Design the elastic layer that turns touch force into movement in a capacitive fingertip sensor. It lies between a flat board below and the flat roof of a rigid dome above, 0.45 mm apart at rest.

Datum: sensor root y = 0, nose toward -y.
- Two studs of 1.2 mm pass through at y -5.1 and -21.5.
- Tiles edge the board, with outer faces at x ±6.5 and two at the nose, which have their middles at (±3.67, -22.81) and look 33° to either side of -y. Soldered holes reach 1.1 mm inward from those faces and must stay uncovered.
- The board has an air vent at (2.4, -16.2).
- The heel has no tiles. Board and flat roof end there at y -3.5.

With 30 N in the middle the dome should sink about 0.05 mm, which takes 600 N/mm in all. A rubber band round the tiles and the rubber caps on the dome give about 105 of that: stretched by 0.18 mm at rest, they hold this layer squeezed with 19 N. From there on this layer should give about 495. With 30 N at any edge its rim must not sink 0.25 mm. The layer must always stay in contact, and should help the capacitance. It works at 0 to 40 °C, and we need 20 a year.

A thin full sheet of rubber can hardly bulge, so it would be far too stiff for 0.05 mm at 30 N. I cut it to a ring, whose window of 6.8 x 14.2 mm gives the rubber room and lies over the vent.

The material is soft silicone sheet, Shore 15 A, filled with barium titanate for permittivity. At 0.5 mm it is squeezed by 0.05 in its gap, which keeps it in contact. A laser cuts it without a tool.

The sides of the ring are 1.5 mm wide. The ends are wider, 2.0 mm at the heel and about 2.6 at the nose, because rubber far from the middle resists tilting best. The outline stays 1.6 mm inside the tile faces, so it clears the soldered holes by 0.5 mm.

An eye of 2.8 mm round each stud locates the ring. Stiffness and tilt are estimates until the first set is pressed against a load cell.

The part in CadQuery (millimetres):

```python
"""Face spring. A ring, wider at both ends, where it steadies the plate against tilting."""

import math
import cadquery as cq

PAD_W = 18
PAD_L = 26
PAD_NOSE_R = 8
RIM = 0.7
SKIN, ELECTRODE = 0.7, 0.5  # two rubber caps, bonded on the pressure plate
PLATE_WALL = 0.8
SIDE_GAP = 0.5
SPRING_T = 0.5
SPRING_INSET, SPRING_HEEL_OUT, SPRING_EYE_D = 1.6, 1, 2.8  # it lies inside the tiles' half holes, and has an eye on each stud
SPRING_WINDOW, SPRING_WINDOW_Y, SPRING_WINDOW_R = (6.8, 14.2), -12.9, 2.5
SIDE_TILES_Y, NOSE_ANGLE, NOSE_OUT, NOSE_FACET = (-9.3, -15.8), 33, 4.9, 5  # the nose's facets: from the middle of its radius, and their width
FACET_CORNER = (1.7, 2.5)
STUDS = [(0, -5.1), (0, -21.5)]
STUD_HOLE = 1.3
RUBBER = SKIN + ELECTRODE
LAYERS = RUBBER + PLATE_WALL + SIDE_GAP


def nose_facet(hand=1):
    """The middle of a facet of the nose, the way along it toward the side, and the way out of it."""
    turn = math.radians(NOSE_ANGLE)
    along = cq.Vector(hand * math.cos(turn), math.sin(turn))
    out = cq.Vector(hand * math.sin(turn), -math.cos(turn))
    return cq.Vector(hand * (PAD_W / 2 - PAD_NOSE_R), -RIM - PAD_L + PAD_NOSE_R) + out * NOSE_OUT, along, out


def facet_plan(inset=0.0, heel_out=0.0):
    """The facets on which the cells lie: two sides, and two at the nose. The heel has none, and may run out further."""
    side, heel = PAD_W / 2 - LAYERS, -RIM - LAYERS + heel_out
    middle, along, _ = nose_facet()
    half = [*((middle + along * (end * NOSE_FACET / 2)).toTuple()[:2] for end in (-1, 1)),
            (side, SIDE_TILES_Y[1] - NOSE_FACET / 2), (side, heel - FACET_CORNER[1]), (side - FACET_CORNER[0], heel)]
    plan = cq.Workplane("XY").polyline([*half, *((-x, y) for x, y in half[::-1])]).close()
    return plan.offset2D(-inset, "intersection") if inset else plan


window = (
    cq.Workplane("XY", origin=(0, SPRING_WINDOW_Y, 0))
    .rect(*SPRING_WINDOW)
    .extrude(SPRING_T)
    .edges("|Z")
    .fillet(SPRING_WINDOW_R)
)
eyes = cq.Workplane("XY").pushPoints(STUDS).circle(SPRING_EYE_D / 2).extrude(SPRING_T)
holes = cq.Workplane("XY").pushPoints(STUDS).circle(STUD_HOLE / 2).extrude(SPRING_T)

spring = (
    facet_plan(SPRING_INSET, SPRING_HEEL_OUT)
    .extrude(SPRING_T)
    .cut(window)
    .union(eyes)
    .cut(holes)
)

result = spring
```
